Inside a vertical aluminium post, a ram raises and lowers a small harrow. The ram's head needs a guide that slides without grease in dusty air.

- Post bore 34. Stroke 100 mm.
- Ram head: aluminium, 30 in diameter, 58 long, with a lead screw of 8 mm passing through its middle.
- A key, 20 high and 8 wide with round ends, sits in the head with its centre 15.5 below the head's top. It must reach out through the guide, into an upright slot in the post, 8.1 wide.
- At the upper stop, 2 mm remain between the head and a web in the post, which has a 15 mm hole. The guide is the buffer there, at up to 500 N.
- At full depth the head's top is 41 above the post's open lower end. Soil then pushes the harrow with 30 N, 225 below that end, and a stone for a moment with 94 N.
- Temperature may rise 30 K. 60 a year.

Running dry against aluminium calls for acetal, and the shape is a plain turned cup: 33.85 outside, 60 long, slipped over the ram's head from above. The wall is 1.9 mm, backed by the head.

At full depth 43 mm of it is still in the post. The soil's push makes 30 x 0.2465 = 7.4 N m. On the side of the post's slot only 34 - 8.1 = 25.9 mm of the width bears, so the edge pressure is at most 6 x 7,400 / (25.9 x 43²) = 0.9 MPa, and 2.9 under a stone, which acetal carries easily.

The play is 0.15. Warming by 30 K takes about 0.09 of that, because acetal grows more than the post.

The cup's 2 mm end is the upper buffer. It is squeezed flat between head and web, so 500 N cannot bend it. A 10.5 hole clears the lead screw. A window of 20.1 x 8.1 in one side lets the key through, and the key then holds the cup on the head.

The part in CadQuery (millimetres):

```python
"""Piston. Its closed end is up, with the upper face on z = 0, 2 above the top of the ram's head."""

import cadquery as cq

LEAD_IN = 0.4  # chamfer at seats and shaft ends
POST_D = 38
POST_BORE = 34
PISTON_L, PISTON_LIP, PISTON_PLAY = 60, 2, 0.15  # a cup over the ram's head
GUIDE_KEY = (20, 8, 7)
GUIDE_DROP = 17.5
GUIDE_PLAY = 0.1
RAM_HEAD = 30
RAM_BORE = 10.5


def half_section(points):
    """The (radius, z) outline of a round piece, to revolve about z."""
    return cq.Workplane("XZ").polyline(points).close()


def turned_section(outline):
    outside, inside = outline
    return half_section(outside + inside[::-1])


def keyseat(floor, z, length, width):
    """The outline of a round-ended key along z, on the side toward +x."""
    return cq.Workplane("YZ").workplane(offset=floor).center(0, z).slot2D(length, width, 90)


def piston_outline():
    r, bore, c = (POST_BORE - PISTON_PLAY) / 2, RAM_HEAD / 2 + 0.025, 0.8
    return [(r - c, -PISTON_L), (r, c - PISTON_L), (r, -LEAD_IN), (r - LEAD_IN, 0)], [(bore + LEAD_IN, -PISTON_L), (bore, LEAD_IN - PISTON_L), (bore, -PISTON_LIP), (RAM_BORE / 2, -PISTON_LIP), (RAM_BORE / 2, 0)]


PISTON_WINDOW = [size + GUIDE_PLAY for size in GUIDE_KEY[:2]]

piston = (
    turned_section(piston_outline())
    .revolve(360, (0, 0, 0), (0, 1, 0))
    .cut(keyseat(0, -GUIDE_DROP, *PISTON_WINDOW).extrude(POST_D))
)

result = piston
```
